- Closes the gear case on the side of a robot's wrist and carries the outer ends of two gear shafts.
- Datum: the case's milled face, and on it the large gear's axis. The small gear's axis is 90.5 mm away.
- Gears, toward the cover: 123 and 62 mm over the tips, reaching 23 mm past the face. Their 22 mm hubs reach 27 mm.
- Each shaft ends in a 12 x 28 x 8 ball bearing, from 28 to 36 mm past the face.
- The case's rim is 148 mm round the large gear and 76 mm round the small one, joined by tangents.
- Radial load: about 215 N at the gears, reversing.
- The cover comes off for service and must go back in line. Grease is renewed from this side.
- Bundles and stacks may brush past it.
- 300 are needed a year.

The outline follows the case's pear shape, and the inside is two round pockets, 127 and 66 mm, which clear the gears by 2 mm all round. They are 25 mm deep, 2 mm past the teeth. A casting in A356 gives this dish with little to cut away, and rounded edges outside on which a stack won't catch.

Only the two bearings need more depth, so two low humps rise over them and the rest stays 6 mm thick. The 28 mm seats are bored in the same set-up as the face, which holds the 90.5 mm between shafts. Two 4 mm dowels keep them in line with the case, with their holes reamed through both pieces.

Six M4 screws fit in the 10.5 mm rim beside the large pocket and near the small end. The grease nipple's thread and an outlet plug lie on opposite sides of the large gear, so new grease has to cross it.

A stack would catch on a nipple left in the 6 mm wall, which stands off it by about 11 mm, as high as the humps, and on cap heads, which stand off by 4 mm. So the screws have button heads, which are domed and 2.2 mm high, and a flush M6 x 6 grub screw in sealant closes the nipple's thread; the nipple goes in only for greasing. The grub screw is turned in level with the wall and no deeper, as the gear runs 2 mm behind it. The outlet plug stands off by 2 mm, but it lies between the two humps, 9 mm below their tops, where the flat side of a stack doesn't reach.

The part in OpenSCAD (millimetres):

```openscad
// Wrist cover. The large gear's axis is the y axis, and the small gear lies toward -x. The case's face is at y = -96, and the cover reaches from there toward -y.

$fn = 180;
eps = 0.01;

STOCK = 3;
BLEND = 3;
LEAD = 0.5;
CLEARANCE = 4.5;  // M4, ISO 273

// Spots on a bolt circle.
function circle_of(diameter, angles) = [for (a = angles) diameter / 2 * [cos(a), sin(a)]];

SIDE_PINION_COUNT = 60;  // module 1, in the wrist's side case
SIDE_WHEEL_COUNT = 121;
CENTRE = [0, 0];
CROSS_AT = [-(SIDE_PINION_COUNT + SIDE_WHEEL_COUNT) / 2, 0];
SMALL_MITRE_END = 132;
CASE_ROUND = 148;
CASE_END = 76;
CASE_FACE = -96;
WRIST_COVER_SPOTS = concat(circle_of(137, [-105, -35, 35, 105]), [[-72, 42], [-72, -42]]);
WRIST_COVER_DOWELS = circle_of(137, [-70, 70]);
COVER_ROOM = -121;
COVER_RIM = -127;
COVER_TOP = -138;
HUMP = 76;
HUMP_END = 42;
GEAR_ROOMS = [[127, CENTRE], [66, CROSS_AT]];  // wheel, pinion
BEARING = 28;
RIM_ROUND = 1.5;
HUMP_ROUND = 5;

function arc(centre, r, start, end, steps = 12) =
    [for (i = [0:steps]) let (a = start + (end - start) * i / steps) centre + r * [cos(a), sin(a)]];

// The lower corner of a drafted wall, rounded; it starts at radius r and leans outward by the angle draft.
function rounded_foot(r, level, draft, round) =
    arc([r + round * tan(draft) - round / cos(draft), level + round], round, -90, -draft);

// One end of the case's outline, with its draft and rounded rim.
module case_end(d) {
    less = 1.5;
    top = CASE_FACE + STOCK;
    draft = atan(less / 2 / (top - COVER_RIM));
    rotate_extrude()
        polygon(concat(
            [[0, COVER_RIM]],
            rounded_foot((d - less) / 2, COVER_RIM, draft, RIM_ROUND),
            [[d / 2, top], [0, top]]
        ));
}

// A bearing's hump, blended into the rim's face.
module hump(d) {
    draft = atan(1 / (COVER_RIM - COVER_TOP));
    blend_at = [d / 2 - BLEND * tan(draft) + BLEND / cos(draft), COVER_RIM - BLEND];
    rotate_extrude()
        polygon(concat(
            [[0, COVER_TOP]],
            rounded_foot(d / 2 - 1, COVER_TOP, draft, HUMP_ROUND),
            arc(blend_at, BLEND, 180 - draft, 90),
            [[blend_at[0], COVER_RIM + 1], [0, COVER_RIM + 1]]
        ));
}

module wrist_cover_skin() {
    hull() {
        case_end(CASE_ROUND);
        translate(CROSS_AT) case_end(CASE_END);
    }
    hump(HUMP);
    translate(CROSS_AT) hump(HUMP_END);
}

// A bearing's seat, from its floor up, with a lead at its mouth.
module bearing_seat() {
    r = BEARING / 2;
    floor_at = -SMALL_MITRE_END - 1;
    rotate_extrude()
        polygon([
            [0, floor_at], [r, floor_at], [r, COVER_ROOM - LEAD],
            [r + LEAD, COVER_ROOM], [r + LEAD, COVER_ROOM + eps], [0, COVER_ROOM + eps]
        ]);
}

// Through holes between two levels.
module holes(spots, d, low, high) {
    for (spot = spots)
        translate([spot[0], spot[1], low - eps])
            cylinder(d = d, h = high - low + 2 * eps);
}

rotate([-90, 0, 0])
difference() {
    wrist_cover_skin();

    // face
    translate([-130, -77, CASE_FACE]) cube([207, 154, STOCK + 1]);

    // gear rooms and bearings
    for (gear = GEAR_ROOMS)
        translate(gear[1]) {
            translate([0, 0, COVER_ROOM])
                cylinder(d = gear[0], h = CASE_FACE - COVER_ROOM + eps);
            bearing_seat();
        }

    holes(WRIST_COVER_SPOTS, CLEARANCE, COVER_RIM, CASE_FACE);  // for button heads, which a stack slides over
    holes(WRIST_COVER_DOWELS, 4, COVER_RIM, CASE_FACE);
    holes([[52, 0]], 6, COVER_RIM, COVER_ROOM);  // a flush grub screw closes it, except for greasing
    holes([[-54, 0]], 10, COVER_RIM, COVER_ROOM);  // the plug that is taken out while grease is pumped through
}
```
